- Short shaft on a robot's bend axis; takes the tool drive from a belt pulley to a mitre gear.
- Datum: apex of the mitre pair, y along the shaft; mm.
- Mitre gear, bore 8: y 8 to 20, then a 1 mm shim. Pulley, bore 8: hub y 40 to 47.5. Both have keyways for 2 × 2 × 6 keys.
- Two 688 bearings (8 × 16 × 5) at y 21 to 26 and 35 to 40.
- A 10 × 14 × 3 lip seal, at y 29 to 32, keeps the gear's grease from the belt.
- Peak torque 1.17 N m, belt pull 81 N, up to 8,330 rpm, reversing.
- Hubs must stay tight, yet come off for service.
- Yearly need: 800.

Strength is easy here; the seal is not. At its keyseat and end thread the shaft sees about 20 MPa from 1.17 N m. The lip, however, rubs at π × 10 mm × 8,330 / 60 s = 4.4 m/s, and would wear a groove in soft steel. So I take C45, which can be hardened locally: the 10 mm collar is induction-hardened to 55 HRC and ground.

That collar fills the 9 mm between the bearings and is also their shoulder. The bearing seats are ground to 8.005 mm for a light press; the hub seats are 7.99, so that gear and pulley slide on.

Each end has a keyseat 1.2 mm deep and an M3 thread. The shaft stops 0.3 mm short of each hub's face, so an end screw with a washer draws the hub tight against its bearing. The bar is turned and tapped from both ends.

The model, in CadQuery:

```python
"""Bevel shaft. Its axis is z here, the brief's y; the origin is the apex of the mitre pair."""

import math
import cadquery as cq

PITCH = {3: 0.5, 4: 0.7, 5: 0.8, 6: 1, 8: 1.25, 10: 1.5, 12: 1.75}  # ISO 261 coarse
POINT = 140  # angle of the drills


def spin(profile):
    """A profile of (diameter, height) points, revolved about z."""
    return cq.Workplane("XZ").polyline([(d / 2, z) for d, z in profile]).close().revolve(360, (0, 0), (0, 1))


def tap(d, depth):
    """A blind tapped hole, down from the origin."""
    drill = d - PITCH[d]
    deep = depth + 3 * PITCH[d]
    tip = deep + drill / 2 / math.tan(math.radians(POINT / 2))
    return spin([(0, 0), (d, 0), (d, -depth), (drill, -depth), (drill, -deep), (0, -tip)])


HUB_KEY = (2, 6)
HUB_KEY_DEPTH = 1.2
HUB_KEY_Z = -3.9
HUB_DRAW = 0.3
SHIM_T = 1
SHAFT_SEAL = (10, 14, 3)


def shaft_end():
    """Keyseat and thread of an 8 mm shaft; z = 0 is the face of its hub, on which the washer bears."""
    keyseat = (
        cq.Workplane("YZ", origin=(4 - HUB_KEY_DEPTH, 0, HUB_KEY_Z))
        .slot2D(HUB_KEY[1], HUB_KEY[0], 90)
        .extrude(HUB_KEY_DEPTH + 0.5)
    )
    return keyseat.union(tap(3, 8).translate((0, 0, -HUB_DRAW)))


MITRE_FRONT = 8
MITRE_BACK = 20
ON_BEVEL_SHAFT = 0.005
PULLEY_HUB_Y = (40, 47.5)
BEVEL_BEARING = (8, 16, 5)
BEVEL_BEARING_Y = (MITRE_BACK + SHIM_T, PULLEY_HUB_Y[0] - BEVEL_BEARING[2])


def bevel_shaft_profile():
    """From each end: the seat of a hub, that of a bearing, and the hardened collar on which the seal runs; all are ground."""
    (inner, outer), low, high = BEVEL_BEARING_Y, MITRE_FRONT + HUB_DRAW, PULLEY_HUB_Y[1] - HUB_DRAW
    small, seat, track = 7.99, BEVEL_BEARING[0] + ON_BEVEL_SHAFT, SHAFT_SEAL[0]
    collar = [
        (seat, inner + BEVEL_BEARING[2]),
        (track - 0.6, inner + BEVEL_BEARING[2]),
        (track, inner + 5.5),
        (track, outer - 0.5),
        (track - 0.6, outer),
        (seat, outer),
    ]
    return [
        (0, low),
        (7.4, low),
        (small, low + 0.3),
        (small, inner),
        (seat, inner + 0.3),
        *collar,
        (seat, PULLEY_HUB_Y[0] - 0.3),
        (small, PULLEY_HUB_Y[0]),
        (small, high - 0.3),
        (7.4, high),
        (0, high),
    ]


shaft = (
    spin(bevel_shaft_profile())
    .cut(shaft_end().rotate((0, 0, 0), (1, 0, 0), 180).translate((0, 0, MITRE_FRONT)))
    .cut(shaft_end().translate((0, 0, PULLEY_HUB_Y[1])))
)

result = shaft
```
